A spraying drone's battery is connected by hand at one rear leg, and this part holds the fixed socket there. The leg is a round tube of 20 mm that leans 20 degrees; the holder may take up to 40 mm of its length and must go on without drilling it. The socket is 14.9 x 26.9 mm in section and 26 mm long. It stands outboard of the leg, long side along the tube, and the plug enters from behind, square to the leg, with a push or pull of up to 80 N. Three loose leads of 4, 2.2 and 2.2 mm run down the front of the same leg and need holding. It works outdoors at 0 to 50 °C in spray and wash water. We need 2,000 a year.

The socket needs a frame, the leg a clamp and the leads a clip, and one moulding in PA6-GF30 can be all three.

A sleeve 32 mm long and 26 mm across grips the tube. Its ears lie on the side away from the socket, with a 2 mm slit, one M3 screw and a pocket that keeps the nut from turning. The socket's axis is 21 mm from the leg's. That leaves 3.3 mm of plastic between the two openings, and a pull of 80 N twists the clamp with only 80 x 0.021 = 1.7 N m. Its grip is to be tested.

The frame is 16 mm deep with walls of about 2.2 mm. Its opening is drafted from the middle both ways, with 0.1 to 0.2 mm round the socket for adhesive. The lead clip's mouth is just under 4 mm, so the thick lead snaps in last and helps to keep the thin ones in.

The part in CadQuery (millimetres):

```python
"""Plug holder. Holds the battery socket outside a rear leg; a clip takes the three loose leads.
Drawn with the leg upright: z runs up its axis from the sleeve's middle, x points outboard and y to the rear."""

import math
import cadquery as cq

MOULD_FIT = 0.3
LEAD_IN = 0.8
SLOPE = 1  # the small mouldings' draft
M3_CLEAR = 3.4
NUT_POCKET, NUT_SINK, NUT_BOSS = 5.8, 2, 9  # keeps an M3 nut from turning
DRAFT = 0.6
LEG_D = 20
TEE_D = 26
EAR, EAR_OUT, EAR_TIP, SLIT = 5, 7, 5, 2  # a clamp's ears: half their width, the screw's distance from the tube and from their tip, and the slit between them


def rounded(width, height, corner):
    """A rectangle with rounded corners."""
    return cq.Sketch().rect(width, height).vertices().fillet(corner)


LEAD_CLIP, HOLDER_Z = (0, -17), (-16, 16)
PLUG_X, PLUG = 21, (14.9, 26.9)  # the QS8 socket's place and section

(low, high), (a, b) = HOLDER_Z, (size / 2 + 0.1 for size in PLUG)
length = high - low

# The lead clip, with a sloping top
clip = (
    cq.Workplane("XY", origin=(*LEAD_CLIP, low))
    .circle(10.6 / 2)
    .extrude(9)
    .union(
        cq.Workplane("XY", origin=(0, 0, low))
        .polyline([(5.3, LEAD_CLIP[1]), (5.5, -9), (-5.5, -9), (-5.3, LEAD_CLIP[1])])
        .close()
        .extrude(9)
    )
    .cut(
        cq.Workplane("YZ", origin=(-8, 0, 0))
        .polyline([(-30, low + 7), (-10, low + 8.4), (-10, low + 12), (-30, low + 12)])
        .close()
        .extrude(16)
    )
)

# The lead clip's bore and its mouth
clip_bore = (
    cq.Workplane("XY", origin=(*LEAD_CLIP, low))
    .circle(6.8 / 2 + 9 * math.sin(math.radians(DRAFT)))
    .extrude(9, taper=DRAFT)
)
clip_mouth = (
    cq.Workplane("XY", origin=(LEAD_CLIP[0], LEAD_CLIP[1] - 3, low))
    .rect(2 * 1.9, 6)
    .extrude(9, taper=DRAFT)
)

# The sleeve and its clamp ears, blended where they meet
ear_end = LEG_D / 2 + EAR_OUT + EAR_TIP
ears = (
    cq.Workplane("XZ", origin=(-ear_end / 2, 0, 0))
    .placeSketch(rounded(ear_end, 14, 3.5))
    .extrude(EAR, both=True, taper=SLOPE)
)
part = (
    cq.Workplane("XY", origin=(0, 0, low))
    .circle(TEE_D / 2)
    .extrude(length)
    .union(ears)
    .edges(cq.selectors.BoxSelector((-13.5, -6, -8), (-11.5, 6, 8)))
    .fillet(1)
)

# A raised hexagon pocket for an M3 nut, and the screw's hole
nut = (-(LEG_D / 2 + EAR_OUT), EAR, 0)
nut_boss = (
    cq.Workplane("XY", origin=nut)
    .polyline([(0, -3), (NUT_BOSS / 2 + 0.1, -3), (NUT_BOSS / 2 - 0.1, NUT_SINK), (0, NUT_SINK)])
    .close()
    .revolve(360, (0, 0), (0, 1))
)
nut_pocket = (
    cq.Workplane(cq.Plane(nut, (0, 0, 1), (0, 1, 0)))
    .polygon(6, NUT_POCKET / math.cos(math.radians(30)))
    .extrude(4)
)
screw_hole = cq.Workplane("XZ", origin=nut).circle(M3_CLEAR / 2).extrude(2 * EAR)
part = part.union(nut_boss).cut(nut_pocket).cut(screw_hole)

# The socket's housing
x0, x1 = 6, PLUG_X + a + 2.2
housing = (
    cq.Workplane("XZ", origin=((x0 + x1) / 2, 0, 0))
    .placeSketch(rounded(x1 - x0, length - 0.4, 3))
    .extrude(8, both=True, taper=DRAFT)
)
part = part.union(housing).union(clip)

# The socket's opening narrows from both faces to the middle
opening = (
    cq.Workplane("XZ", origin=(PLUG_X, 9, 0))
    .placeSketch(rounded(2 * (a + 0.1), 2 * (b + 0.1), 2.2))
    .extrude(9, taper=DRAFT)
)
part = part.cut(opening).cut(opening.mirror("XZ"))
part = part.cut(clip_bore).cut(clip_mouth)

# The leg's bore with its play and lead-ins, and the clamp's slit
r = (LEG_D + MOULD_FIT) / 2
bore = (
    cq.Workplane("XZ")
    .polyline([
        (0, low),
        (r + LEAD_IN, low),
        (r, low + LEAD_IN),
        (r, high - LEAD_IN),
        (r + LEAD_IN, high),
        (0, high),
    ])
    .close()
    .revolve(360, (0, 0), (0, 1))
)
slit_end = ear_end + 3
slit = cq.Workplane("XY", origin=(-slit_end / 2, 0, 0)).box(slit_end, SLIT, length)

result = part.cut(bore).cut(slit)
```
